- Half of the former that fills the space between a robot's slim forearm and the air-filled sleeve round it. 20 a year; both halves should be the same part.
- Datum: the forearm's axis at the shell's middle; z towards the elbow.
- Forearm: 42 mm in x, 48 mm in y. Screw heads on the y faces at x = ±17.5, z = ±12 and ±36.
- Sleeve: its filled opening is about 117 × 91 mm with well-rounded corners, turned 4° about the axis. At x = ±21, z = 5 in that turned frame its film has flats at y = ±44.2, for hook-and-loop coins 13 mm across and 2.5 mm thick.
- Load: a 75 N push by a palm. The sleeve must neither slide nor turn.
- Leads run inside. The air tubes stay beyond the shell's elbow end.

The sleeve is far wider than the arm, so a solid filler would be heavy and leave no way for leads. I use a thin skin on jaws: 2.5 mm of PA12, 118 × 92 mm outside with 30 mm corners, slightly larger than the opening so that the sleeve grips.

In each half four jaws, 10 mm thick, reach in and clamp the forearm's x faces. They sit at z = ±24, midway between the rows of screw heads. A 0.8 mm split leaves room to tighten.

M3 screws cross the jaws at y = ±32. The hexagonal pockets, 5.8 mm across flats, take either a nut or a 5.5 mm cap head, so the two halves are alike.

Coin pockets, 15 mm across, end at y = 41.7, which is the film's flat less the coin. Bosses behind them keep 2.2 mm of floor. Three windows lighten each side. Powder printing makes these hollows without cores.

The part in CadQuery (millimetres):

```python
"""Forearm shell half."""

import math
import cadquery as cq

BOTH = (-1, 1)

M3_CLEAR = 3.4
SMALL_SIDE = 42
SHELL_SPLIT = 0.8
SHELL_PLAY = 0.5
LUG_SEAT = 5.5
NUT_POCKET = 5.8
LINK_PLATE = 3
FORE_SHELL, FORE_SHELL_ROUND, FORE_SHELL_LONG, FORE_SHELL_DOWN, FORE_SHELL_WALL = (118, 92), 30, 84, 127, 2.5  # 0.4 into the filled pads
FORE_JAW, FORE_JAW_FROM, FORE_JAW_AT, FORE_JAW_SCREW = (25, 32, 10), 18, 24, 32
FORE_WINDOWS = [(0, 0, 14, 36), (-24, 0, 8, 17), (24, 0, 8, 17)]  # y, z and half sizes
FILM = 0.38
CLOSURE_MATED = 2.5
COIN_POCKET = 15
COIN_BOSS = (19, 6.5)
FORE_COINS = [(-21, 0), (21, 0)]
COIN_SEATS = {"front": (FORE_COINS, 44.6)}  # flats of the inner films, and their level
COIN_HIGH = FILM + CLOSURE_MATED
FORE_SLEEVE_DOWN = 122
FORE_SLEEVE_TURN = 4


def turned(body):
    return body.rotate((0, 0, 0), (0, 0, 1), FORE_SLEEVE_TURN)


def sleeve(x, y, radius):
    return turned(cq.Workplane("XY").box(x, y, FORE_SHELL_LONG).edges("|Z").fillet(radius))


def rounded(points, radius, long):
    return cq.Workplane("YZ").polyline(points).close().extrude(long).edges("|X").fillet(radius)


wide, deep = FORE_SHELL
screws = [(j * FORE_JAW_SCREW, k * FORE_JAW_AT) for j in BOTH for k in BOTH]

jaws = (
    cq.Workplane("YZ")
    .pushPoints([(j * (FORE_JAW_FROM + FORE_JAW[1] / 2), k * FORE_JAW_AT) for j in BOTH for k in BOTH])
    .rect(FORE_JAW[1], FORE_JAW[2])
    .extrude(FORE_JAW[0])
    .intersect(sleeve(wide - FORE_SHELL_WALL, deep - FORE_SHELL_WALL, FORE_SHELL_ROUND))
)
part = (
    sleeve(wide, deep, FORE_SHELL_ROUND)
    .cut(sleeve(wide - 2 * FORE_SHELL_WALL, deep - 2 * FORE_SHELL_WALL, FORE_SHELL_ROUND - FORE_SHELL_WALL))
    .union(jaws)
)

for side in BOTH:
    x, z = FORE_COINS[1][0], FORE_SHELL_DOWN - FORE_SLEEVE_DOWN
    boss = (
        cq.Workplane("XZ", origin=(x, side * (deep / 2 - 1), z))
        .circle(COIN_BOSS[0] / 2)
        .extrude(side * (COIN_BOSS[1] - 1))
    )
    pocket = (
        cq.Workplane("XZ", origin=(x, side * deep / 2, z))
        .circle(COIN_POCKET / 2)
        .extrude(side * (deep / 2 - COIN_SEATS["front"][1] + COIN_HIGH))
    )
    part = part.union(turned(boss)).cut(turned(pocket))

for y, z, across, up in FORE_WINDOWS:
    part = part.cut(rounded([(y + across, z), (y, z + up), (y - across, z), (y, z - up)], 2.5, wide))

part = part.cut(cq.Workplane("XY").box(SMALL_SIDE, SMALL_SIDE + 2 * LINK_PLATE + SHELL_PLAY, FORE_SHELL_LONG))

part = part.cut(cq.Workplane("YZ").pushPoints(screws).circle(M3_CLEAR / 2).extrude(LUG_SEAT))
part = part.cut(
    cq.Workplane("YZ")
    .workplane(offset=LUG_SEAT)
    .pushPoints(screws)
    .polygon(6, NUT_POCKET / math.cos(math.pi / 6))
    .extrude(wide)
)

half = cq.Workplane("YZ").workplane(offset=SHELL_SPLIT / 2).rect(2 * wide, 2 * wide).extrude(wide)
result = part.intersect(half)
```
